One bush is to serve two places in a model jet boat, so we need 60 a year.

In the first it carries the wet end of a 2 mm stainless shaft that turns at up to 17,000 rpm in grease and fresh water. Its seat in the plastic hull is 3.1 mm across and 3 mm deep. It is bonded there while it rides on the shaft, and must end flush.

In the second it is the fixed crank pin on the steering servo's horn. An M2 screw clamps it by its ends between the horn and the screw's head. A plastic plate 2.6 mm thick, with a slot 3.05 mm wide, slides on its outside with up to 6.7 N and must stay free.

Both places accept a ring 3 mm across and 3 mm long. In the hull that leaves 0.05 mm all round for the epoxy and ends flush with the seat. On the horn it stands 0.4 mm longer than the plate, so the screw can be pulled tight without pinching it.

Brass runs well on stainless steel in grease and doesn't rust. It is sold as 3 mm rod, so the outside is ready made. I drill the bore and ream it to 2.03 mm, which gives the shaft 0.03 mm of play and lets the M2 screw through, and then part it off.

One end is chamfered 0.15 mm outside and has a small countersink inside. That end goes into the seat first and finds the hole. The plate presses on it with 6.7 / (3 x 2.6) = 0.9 MPa, which is little even for plastic.

The part in build123d (millimetres):

```python
"""Small bush."""

from build123d import *

BUSH_BORE = 2.03
BUSH_CHAMFER = 0.15
BUSH_MOUTH = 0.1
SMALL_BUSH_D, SMALL_BUSH_LENGTH = 3, 3
UPRIGHT = (Align.CENTER, Align.CENTER, Align.MIN)
d = SMALL_BUSH_D
bore = BUSH_BORE
length = SMALL_BUSH_LENGTH

with BuildPart() as ring:
    Cylinder(d / 2, length, align=UPRIGHT)
    chamfer(ring.edges().filter_by(GeomType.CIRCLE).sort_by(Axis.Z)[-1], BUSH_CHAMFER)
    with Locations((0, 0, length)):
        CounterSinkHole(bore / 2, bore / 2 + BUSH_MOUTH, counter_sink_angle=90)

result = ring.part
```
